Please design the core that keeps a torsion spring centred on its pivot pin. The spring has four turns of 0.7 mm wire, 10 mm in mean diameter with the joint open, and closing the joint winds it 90° tighter. It lies in a slot 4.2 mm wide and 11.6 mm in diameter, inside a nylon link.

Assembly is the awkward part. Spring and core are laid in the slot first, loose. Only then does a 5 mm dowel, with a 0.5 mm chamfer, come through from the side, and it has to find its way through the core unseen. The coil rubs on the core at every grasp, dry. Six go into each hand, 60 a year.

Wound by 90°, the coil shrinks to 10 x 4 / 4.25 = 9.4 mm mean, or 8.7 mm inside. The core must stay below that or the spring binds, so I make it 8.4 mm. It is 4 mm long, to lie freely in the 4.2 mm slot.

The bore is 5.1 mm for the 5 mm dowel. While everything is loose, the core can sit 0.45 mm off centre in the coil, and the coil another 0.45 mm in its slot: 0.9 mm together. A 0.8 mm lead-in at each end of the bore and the dowel's own 0.5 mm chamfer catch 1.3 mm, so the dowel finds the hole. With the same lead-in at both ends, it can't be put in the wrong way round.

I turn it from acetal rod, which slides dry on steel wire.

The model, in FreeCAD:

```python
"""Large arbor."""

import FreeCAD as App
import Part
from FreeCAD import Vector

LOOSE = 0.1  # play of a spacer or an arbor on its dowel
ARBOR_LENGTH, ARBOR_LEAD = 4, 0.8


def turned(profile):
    """A polygon of (radius, z), turned about z."""
    points = [Vector(r, 0, z) for r, z in profile]
    face = Part.Face(Part.makePolygon(points + points[:1]))
    return face.revolve(Vector(0, 0, 0), Vector(0, 0, 1), 360)


pin = 5
d = 8.4
length = ARBOR_LENGTH
lead = ARBOR_LEAD
bore = (pin + LOOSE) / 2

result = turned([
    (bore + lead, 0),
    (d / 2, 0),
    (d / 2, length),
    (bore + lead, length),
    (bore, length - lead),
    (bore, lead),
])
Part.show(result)
```
